Two upright pins carry the yoke that swings a vacuum oven's door, and each must come out again for service. Measured inward from the outer face of the fixed hinge ear, a bronze bush with an 8 mm bore runs through the 6 mm ear, and the yoke's arm, also bored 8 mm, lies from 7.7 to 17.7 mm; an M4 set screw enters the arm from the side at 12.7 mm and must lock the pin so that it turns with the yoke. Clamping the door loads each pin sideways with 600 N, while the bush's flange bears the weight. The oven works indoors, opens several times a day, and 800 pins a year are needed.

A plain turned pin does this; the set screw does the holding. I take C45, zinc plated, 7.9 mm in diameter, which runs with 0.1 mm of play in the bush.

The head, 11 mm across and 2 mm thick, stops it on the ear and gives a grip for pulling it out. With 0.2 mm of play under the head, the 18 mm shank ends level with the arm's far side.

A groove centred 12.9 mm from the head meets the screw. It is 4.5 mm wide for the 4 mm screw and 6.5 mm at the root, so the pin cannot drop even if the screw only touches lightly, and any burr the screw raises stays below the running diameter.

The groove is the weakest section. The 600 N bends it with about 3 N·m, and over 27 mm³ that gives 110 MPa, a third of yield. Chamfers of 0.5 mm ease the tip into the bores.

The model, in CadQuery:

```python
"""Hinge pin. Z runs inward from the underside of the head, 0.2 mm outside the ear's outer face."""

import cadquery as cq

YOKE_T = 10
PLAY = 0.2
PIN_D = 7.9
PIN_HEAD = 11
PIN_HEAD_T = 2
HINGE_PIN_L = 18
PIN_NECK, PIN_GROOVE = 6.5, 4.5  # a screw's tip, set with threadlocker, keeps each pin by this groove
BUSH_RIM_T = 1.5
EAR_T = 6
HINGE_GROOVE = EAR_T + BUSH_RIM_T + 2 * PLAY + YOKE_T / 2

length = HINGE_PIN_L
groove = HINGE_GROOVE

pin = (
    cq.Workplane("XY")
    .circle(PIN_HEAD / 2)
    .extrude(-PIN_HEAD_T)
    .union(cq.Workplane("XY").circle(PIN_D / 2).extrude(length))
    .faces("<Z or >Z")
    .edges()
    .chamfer(0.5)
)

ring = (
    cq.Workplane("XY", origin=(0, 0, groove - PIN_GROOVE / 2))
    .circle(PIN_HEAD / 2)
    .circle(PIN_NECK / 2)
    .extrude(PIN_GROOVE)
)

result = pin.cut(ring)
```
